The rear half of a wafer robot's housing needs a skin that comes off for service. The housing is a 224 mm square with its corners cut 50 mm back. The skin stands on the base plate, has 302 mm of height up to the top plate, and meets the front half in the middle of two opposite cut corners. A foam strip 6 mm high hangs under the top plate, and the skin's upper edge presses on it from outside.

Heights are from the base. Behind each seam a post has M4 threads 15 mm from the seam at 30, 140 and 272 mm. An upright on the side face to the right, seen from the rear, has M5 threads 15 mm either side of that face's centre at 115 and 263 mm. A panel behind the rear face has M4 nuts 32 mm either side of centre at 200 mm.

Three 26 mm sockets must stay reachable at 30 mm height, 24 mm left, 6 mm right and 36 mm right of centre seen from outside, as must a 12 mm hose fitting at 66 mm, 25 mm right. The air is clean and dry. 300 a year.

Stainless 304 sheet of 1.5 mm needs no paint that could flake in clean air. The blank is cut by laser and folded four times by 45°, which gives two full faces, the cut corner between them and half a corner at each end. The seams fall on the posts, so both edges are backed.

It is 301 mm high and leaves 1 mm under the top plate. The bends have an inside radius of 1.5 mm.

Four bends add up their errors, so the holes are generous: 5.5 mm for M4 and 6 mm for M5. One window of 100 × 64 mm, with 6 mm corners, clears all three sockets and the hose fitting. Separate holes would each have to line up after folding. The tightest place is 1 mm, beside the outermost socket.

CAD program (FreeCAD, mm):

```python
"""Rear cover. Its rear face looks toward -y. Heights here are from the underside of the 10 mm base plate, so the cover's foot is at z = 10 and each height is 10 more than in the brief."""

import math
import FreeCAD as App
import Part
from FreeCAD import Vector

HALF, CORNER = 112, 50  # a square with its corners cut
BASE_T = 10
FLANGE_T = 8
FLANGE_TOP = 320
FLANGE_Z = FLANGE_TOP - FLANGE_T
COVER_T, COVER_R, COVER_GAP, SEAM = 1.5, 1.5, 1, 0.5
COVER_HOLE, STRAP_HOLE = 5.5, 6  # wide, for the play of the bends
COVER_H = FLANGE_Z - BASE_T - COVER_GAP  # it stands on the base, and presses on the foam strip under the top plate, here called the flange
DIAGONAL = (2 * HALF - CORNER) / math.sqrt(2) - COVER_T  # inside of the cut corners
STRAP_ZS = (125, 273)
STRAP_PITCH = 30
SEAM_ZS, SEAM_PITCH = (40, 150, 282), 30
WINDOW_W, WINDOW_H, WINDOW_R, WINDOW_Z = 100, 64, 6, 55  # for the connectors
PANEL_BOLTS = 32
PANEL_TOP_Z = 210


def drill(shape, places, d):
    """Plain holes through the wall, each given as (angle the face looks toward, its distance from the axis, place along it, height)."""
    holes = []
    for angle, distance, along, z in places:
        hole = Part.makeCylinder(d / 2, 3 * COVER_T, Vector(distance - 2 * COVER_T, along, z), Vector(1, 0, 0))
        holes.append(hole.rotated(Vector(0, 0, 0), Vector(0, 0, 1), angle))
    return shape.cut(holes)


def mirrored(points):
    """The whole outline from its right half, listed from back to front."""
    return points + [(-x, y) for x, y in reversed(points)]


def octagon(inset=0):
    """A prism as high as the cover, with rounded upright edges."""
    half, flat = HALF - inset, HALF - CORNER - inset * math.tan(math.radians(22.5))
    outline = mirrored([(flat, -half), (half, -flat), (half, flat), (flat, half)])
    points = [Vector(x, y, BASE_T) for x, y in outline]
    prism = Part.Face(Part.makePolygon(points + points[:1])).extrude(Vector(0, 0, COVER_H))
    upright = [e for e in prism.Edges if e.BoundBox.ZLength > 1]
    return prism.makeFillet(COVER_R + COVER_T - inset, upright)


STRAP_HOLES = [(0, HALF, y, z) for z in STRAP_ZS for y in (-STRAP_PITCH / 2, STRAP_PITCH / 2)]
SEAM_HOLES = [(angle, DIAGONAL + COVER_T, t, z) for angle, t in ((45, -SEAM_PITCH / 2), (225, SEAM_PITCH / 2)) for z in SEAM_ZS]
PANEL_COVER_HOLES = [(270, HALF, x, PANEL_TOP_Z) for x in (-PANEL_BOLTS, PANEL_BOLTS)]


def make_front_cover():
    """Half of the octagon; the seams lie in the middle of two cut corners."""
    cover = octagon().cut(octagon(COVER_T))
    other_half = Part.makeBox(4 * HALF, 2 * HALF, FLANGE_TOP, Vector(-2 * HALF, -SEAM / 2, 0))
    cover = cover.cut(other_half.rotated(Vector(0, 0, 0), Vector(0, 0, 1), 45))
    cover = drill(cover, STRAP_HOLES, STRAP_HOLE)
    return drill(cover, SEAM_HOLES, COVER_HOLE)


cover = make_front_cover()

window = Part.makeBox(WINDOW_W, 3 * COVER_T, WINDOW_H, Vector(-WINDOW_W / 2, -HALF - COVER_T, WINDOW_Z - WINDOW_H / 2))
window = window.makeFillet(WINDOW_R, [e for e in window.Edges if e.BoundBox.YLength > 1])
cover = cover.cut(window)
cover = drill(cover, PANEL_COVER_HOLES, COVER_HOLE)

result = cover
Part.show(result)
```
